When our vacuum pump stops, its oil feed must shut, or oil and air are sucked into the vacuum. A spring-loaded steel cap does this in a small cylinder, and you design the sealing face under the cap.

Take the cylinder's axis and floor as datums. The cap is 27.9 mm across, flat underneath, with a hole of 8.2 mm. It slides in a bore of 28 mm, round a post of 8 mm. The feed hole in the floor is 3 mm wide, 8.5 mm from the axis. Oil arrives in a curved recess that lies about 7 to 13 mm from the axis and ends 5 mm short of the feed hole's edge.

Spill holes in the cylinder's side start 3.5 mm above the floor. The cap's underside must uncover them only after 1.5 mm of lift.

The spring presses with 15.5 N at rest. At worst there is 1.5 bar across the shut feed. Mineral oil, about 65 °C. We build 3,000 pumps a year, with one in each.

The thickness follows from the spill holes: 3.5 mm less 1.5 mm of lift leaves 2 mm between floor and cap.

The shape is a plain flat ring, 25 mm outside and 9.5 mm inside. Round the feed hole it leaves a sealing land of 2.2 mm toward the post and 2.5 mm toward the rim. It clears the post by 0.75 mm and the cylinder by 1.5 mm all round, so it doesn't rub as the cap moves. The oil recess reaches at least 0.5 mm past its outer edge, so the pump's pressure also gets under the cap's rim and helps to lift it.

FKM withstands the warm mineral oil. The ring is compression moulded straight on to the cap and vulcanised there, so that it lifts off the feed as one with it. Flash must stay off the sealing face.

With the pump stopped, the vacuum helps: 0.15 MPa × 7.1 mm² pulls the rubber on to the hole with 1.1 N, on top of the spring.

The model, in CadQuery:

```python
"""Distributor rubber. Vulcanised to the cap."""

import cadquery as cq

RUBBER_T = 2
RUBBER_D = 25
RUBBER_BORE = 9.5

result = (
    cq.Workplane("XY")
    .circle(RUBBER_D / 2)
    .circle(RUBBER_BORE / 2)
    .extrude(RUBBER_T)
)
```
